- A thin-walled gear cup is clamped to its hub by friction alone. This part spreads the screws' force over the cup's boss.
- Datum: the boss's inner face, z = 0. The boss is Ø23 with a bore of 11.
- The hub's pilot, Ø10.99, stands 1.5 mm out of the boss.
- Between boss and hub lies a diamond-coated shim, with a friction of 0.5.
- Six M3 cap screws on Ø17, 60° apart, heads Ø5.5 x 3, pull 3.5 kN each.
- A motor shaft turns from z = 8.5 onwards; part and screw heads must stay clear of it.
- The joint holds 60 N m at peak.
- Runs in grease, warm. 2,000 a year.

The six screws press with 21 kN in all. At the shim's friction of 0.5 and a mean radius of 8.5 mm that holds 89 N m, against 60 at peak. Under each head only 15.7 mm² bears, so the pressure is 3,500 / 15.7 = 223 MPa. Quenched and tempered 42CrMo4 takes that without sinking in, and it is bought as bar in that state, so no hardening follows the turning.

The ring matches the boss at Ø23 and is 3 mm thick, enough to join the six heads into one stiff face. On the boss the pressure falls to about 85 MPa. With the heads the stack reaches z = 6, so 2.5 mm remains before the shaft.

The bore is Ø11.2 and clears the pilot by 0.1 all round. The six Ø3.2 holes are drilled in a jig. Edges are chamfered by 0.2, and the part is blackened.

The model, in CadQuery:

```python
"""Cup washer."""

import cadquery as cq

SEAM = 0.2
CLEAR = {2: 2.2, 2.5: 2.7, 3: 3.2, 4: 4.2}
OUTPUT_PCD, OUTPUT_HOLES = 17, 6
CUP_SCREW_TURN = 30
BOSS_D = 23
CUP_WASHER_T = 3
CUP_WASHER_ID = 11.2


washer = (
    cq.Workplane("XY")
    .circle(BOSS_D / 2)
    .circle(CUP_WASHER_ID / 2)
    .extrude(CUP_WASHER_T)
    .edges("%CIRCLE")
    .chamfer(SEAM)
    .faces(">Z")
    .workplane(origin=(0, 0, CUP_WASHER_T))
    .polarArray(OUTPUT_PCD / 2, CUP_SCREW_TURN, 360, OUTPUT_HOLES)
    .hole(CLEAR[3])
)

result = washer
```
